Holds five live or earthed terminals inside a 400 V plug. Datum: the plug floor's rear face, z toward the cable; 90° is up.

- Terminal barrels, 29 long: four of 10 and one of 11 (at 270°), 72° apart on a 30.3 circle. Each may push rearward with 30 N.
- Each barrel has two M4 screws pointing outward at z 16.8 and 25. Heads are 8 across and reach radius 28.2 when open. They must stay captive, yet admit a 6 mm driver shaft from outside.
- Cores enter from the rear, into 5.1 mm mouths.
- Surrounding bore: 60.6, with a flat at y -28.5 up to z 10.1.
- Three bosses, 6.4 across and 8.5 high, at radius 23.5, at 90°, 234° and 306°, for 2.9 x 9.5 screws with 5.5 heads.
- Stray strands must not bridge poles; self-extinguishing.
- 200,000 a year.

Five pockets with 1.6 mm walls separate the poles and keep stray strands apart. They are 29.3 mm deep, so the barrels have 0.3 mm of end play, and a 2 mm base takes their thrust.

The pockets extend outward round the screw heads, so no barrel can turn. A slot in each outer wall tapers from 8.2 mm at the front to about 6 mm at the rear. At the two screws it is 6.9 and 6.3 mm wide: the driver's shaft passes, the 8 mm head does not. The taper also lets the mould's core draw straight out.

Hats with 2 mm tops sit over the three bosses. A star and a ring of 1.5 mm webs lead 150 N of thrust to them, about 67 N to the top screw and 41 N to each of the others. Glass-filled PA6 V0, injection moulded, keeps these thin walls stiff.

The 7.4 mm entries are wider than the barrels' mouths but still back the barrels' ends, and they flare to 9 mm to guide the cores.

The part in build123d (millimetres):

```python
"""Contact carrier; z = 0 is the plug floor's rear face.

BACK_Z, PAWL_Z and FLAT_Z count from the plug's front edge, 48.6 ahead of that face.
The spigot is the plug's wall round the carrier.
"""

import math
from build123d import *

DRAFT = 0.6
PLAY = 0.2  # a side, between mouldings
PIN_CIRCLE_R = 30.3 / 2
PIN_D = 6
EARTH_D = 8
POLES = 5
EARTH_ANGLE, *LINE_ANGLES = [270 + 360 / POLES * k for k in range(POLES)]
BACK_Z = 48.6  # back of the floor
SPIGOT_R = 33.3
BOSS_D = 6.4
BOSS_H = 8.5
BOSS_ROOT = 0.8
BOSS_CIRCLE_R, BOSS_GAPS = 23.5, (0, 2, 4)  # in three of the five gaps between the poles, so the carrier fits one way only
PAWL_Y = -31
PAWL_Z = (51.4, 56.2)
SLIT = 1
FLAT_WALL = 1.5
BARREL_D = 10
EARTH_BARREL_D = 11
BARREL_L = 29
HEAD_D = 8
CARRIER_R, CARRIER_WALL, CARRIER_BASE, END_PLAY, GATE_FLAT_R = 30, 1.6, 2, 0.3, 29.2
LIP, DRIVER_SLOT, SLOT_DRAFT, ENTRY_D, FUNNEL_D, HAT_TOP, WEB_T = 1.3, 6, 2.2, 7.4, 9, 2, 1.5
FIX_D = 2.9
CARRIER_L = BARREL_L + END_PLAY + CARRIER_BASE
FLAT_Y, FLAT_Z = PAWL_Y + SLIT + FLAT_WALL, PAWL_Z[1] + SLIT + FLAT_WALL  # face and rear end of the flat in the spigot's bore


def lean(length, angle=DRAFT):
    return length * math.tan(math.radians(angle))


def outline(*corners):
    """A face from its corners; a third number rounds that corner."""
    with BuildSketch() as face:
        Polygon(*[corner[:2] for corner in corners], align=None)
        for u, v, radius in [corner for corner in corners if len(corner) == 3]:
            fillet(face.vertices().sort_by_distance((u, v, 0))[0], radius)
    return face.sketch


def turned(*corners):
    """The section of (r, z) corners, revolved about Z."""
    with BuildPart() as body:
        with BuildSketch(Plane.XZ):
            add(outline(*corners))
        revolve(axis=Axis.Z)
    return body.part


def span(first, second):
    """The corners of a rectangle over two ranges."""
    return [(first[0], second[0]), (first[1], second[0]), (first[1], second[1]), (first[0], second[1])]


def prism(plane, corners, length, taper=0):
    with BuildPart() as body:
        with BuildSketch(plane):
            add(outline(*corners))
        extrude(amount=length, taper=taper)
    return body.part


def poles():
    """Angle, pin and barrel of each contact, earth first."""
    return [(EARTH_ANGLE, EARTH_D, EARTH_BARREL_D), *[(angle, PIN_D, BARREL_D) for angle in LINE_ANGLES]]


def pole_place(angle, z=0):
    return Rot(0, 0, angle) * Pos(PIN_CIRCLE_R, 0, z)


def boss_places(z=0):
    return [Rot(0, 0, EARTH_ANGLE + 360 / POLES * (gap + 0.5)) * Pos(BOSS_CIRCLE_R, 0, z) for gap in BOSS_GAPS]


def towers(wall, length, radius):
    """The five pockets round barrels and screw heads, grown by wall and ending at radius."""
    grow = wall + PLAY + lean(BARREL_L)
    with BuildPart() as body:
        for angle, _, barrel in poles():
            with BuildSketch(), Locations(pole_place(angle)):
                Circle(barrel / 2 + grow)
                Rectangle(20, HEAD_D + 2 * grow, align=(Align.MIN, Align.CENTER))
            extrude(amount=length, taper=DRAFT)
        Cone(radius, radius - lean(CARRIER_L), CARRIER_L, align=(Align.CENTER, Align.CENTER, Align.MIN), mode=Mode.INTERSECT)
    return body.part


def carrier_pockets():
    """Pockets and screwdriver slots; the lips between them keep the screws captive."""
    with BuildPart() as pockets:
        add(towers(0, BARREL_L + END_PLAY, CARRIER_R - LIP))
        with BuildSketch(), PolarLocations(CARRIER_R - LIP, POLES, EARTH_ANGLE):
            Rectangle(6, DRIVER_SLOT + 2 * lean(BARREL_L, SLOT_DRAFT))
        extrude(amount=BARREL_L + END_PLAY, taper=SLOT_DRAFT)
    return pockets.part


def carrier_relief():
    """Room for the flat in the spigot's bore."""
    depth = FLAT_Z + 2 * PLAY - BACK_Z
    return prism(Plane.XY, span((-PIN_CIRCLE_R, PIN_CIRCLE_R), (-SPIGOT_R, FLAT_Y + PLAY + lean(depth, 3))), depth, 3)


hat, top, web = BOSS_D / 2 + PLAY, BOSS_H + HAT_TOP, WEB_T / 2
with BuildPart() as carrier:
    add(turned((0, 0), (CARRIER_R, 0), (CARRIER_R - lean(CARRIER_BASE), CARRIER_BASE), (0, CARRIER_BASE)))
    split(bisect_by=Plane.XZ.offset(-GATE_FLAT_R))  # keeps the gate's vestige off the spigot's bore
    add(towers(CARRIER_WALL, CARRIER_L, CARRIER_R))
    # a star and a ring of webs lead the pins' thrust to the hats over the bosses
    with BuildSketch():
        Circle(BOSS_CIRCLE_R + web)
        Circle(BOSS_CIRCLE_R - web, mode=Mode.SUBTRACT)
    extrude(amount=top - 1, taper=DRAFT)
    with BuildSketch(), PolarLocations(0, POLES, EARTH_ANGLE):
        Rectangle(PIN_CIRCLE_R, WEB_T, align=(Align.MIN, Align.CENTER))
    extrude(amount=top - 1, taper=DRAFT)
    with Locations(*boss_places()):
        add(turned((0, 0), (hat + CARRIER_WALL, 0), (hat + CARRIER_WALL - lean(top), top, 0.8), (0, top)))
        add(turned((0, 0), (hat + BOSS_ROOT, 0), (hat, BOSS_ROOT), (hat - lean(BOSS_H), BOSS_H), (FIX_D / 2 + PLAY, BOSS_H),
                   (FIX_D / 2 + PLAY, top), (0, top)), mode=Mode.SUBTRACT)
    for cut in (carrier_pockets(), carrier_relief()):
        add(cut, mode=Mode.SUBTRACT)
    with Locations((0, 0, CARRIER_L)), PolarLocations(PIN_CIRCLE_R, POLES, EARTH_ANGLE):
        CounterSinkHole(ENTRY_D / 2, FUNNEL_D / 2, CARRIER_BASE + 1, 90)

result = carrier.part
```
